Two joints of a robot arm each turn on a gear at one side and a ball bearing at the other. Design the fixed journal for that bearing.

Datum is the outer seat face on the fixed cheek; distances run inward along the axis. The cheek has a 56 mm bore and four M4 threads on 66, and its seat face is 77 mm across. The turning link begins at 13.5. Its bearing, 50 × 65 × 7, lies flush there, from 13.5 to 20.5, with its outer ring pressed in. The inner ring must slide on.

The gear sets the axis, and the cheek's bore may lie up to 0.15 mm off it. Cables pass along the axis and are laid by hand through the part: leave at least 38 mm free.

The radial load is up to 1.8 kN in work. A crash may bring 18 kN; the part may then shift, but not break. Yearly need: 600.

The misplaced bore decides the shape. The pilot is 55.6 mm in a 56 mm bore, so the stub can move 0.2 mm to any side. The bearing centres it on the gear's axis, and then the four M4 screws are tightened. At about 3.9 kN each they hold 4 × 3.9 × 0.15 = 2.3 kN by friction, above the 1.8 kN of work.

It is a plain round part, turned from 6061-T6 bar, with the screw holes drilled afterwards. The journal is 49.99 mm, a sliding fit for the inner ring. Its shoulder stays 0.3 mm short of the bearing, so that tightening the flange can't load the balls sideways.

The bore is 42 mm, with eased edges for the cables. That leaves a 4 mm wall under the bearing. In a crash, 18 kN over its 577 mm² is 31 MPa on average.

The part in CadQuery (millimetres):

```python
"""Support stub. z = 0 is the cheek's outer seat face and z points outward, so the journal lies at negative z."""

import cadquery as cq

LEAD_IN = 0.5
CLEAR = {4: 4.5}
B6810_BORE, B6810_WIDTH = 50, 7
JOURNAL_PLAY = 0.01
TURRET_PAD = 48.5
STUB_PILOT, STUB_FLANGE, STUB_PCD, STUB_BORE, STUB_SEAT = 56, 76, 66, 42, 12.5
STUB_FLOAT = 0.4  # a stub is loose in its cheek: its bearing centres it on the reducer's axis, and then its screws are tightened
HUB_Y = 47.5
STUB_T = 4

seat = TURRET_PAD + STUB_SEAT - HUB_Y
journal = (B6810_BORE - JOURNAL_PLAY) / 2
r = (STUB_PILOT - STUB_FLOAT) / 2
flange = STUB_FLANGE / 2
bore = STUB_BORE / 2
c = LEAD_IN
end, shoulder = -seat - B6810_WIDTH, 0.3 - seat

# (radius, height)
profile = [
    (journal - c, end),
    (journal, end + c),
    (journal, shoulder),
    (journal + 1.2, shoulder),
    (journal + 1.2, shoulder + 1),
    (r - c, shoulder + 1),
    (r, shoulder + 1 + c),
    (r, 0),
    (flange, 0),
    (flange, STUB_T - c),
    (flange - c, STUB_T),
    (bore + 1.5, STUB_T),
    (bore, STUB_T - 1.5),
    (bore, end + 0.8),
    (bore + 0.8, end),
]

result = (
    cq.Workplane("XZ")
    .polyline(profile)
    .close()
    .revolve(360, (0, 0), (0, 1))
    .faces(">Z")
    .workplane(origin=(0, 0, STUB_T))
    .polarArray(STUB_PCD / 2, 45, 360, 4)
    .hole(CLEAR[4])
)
```
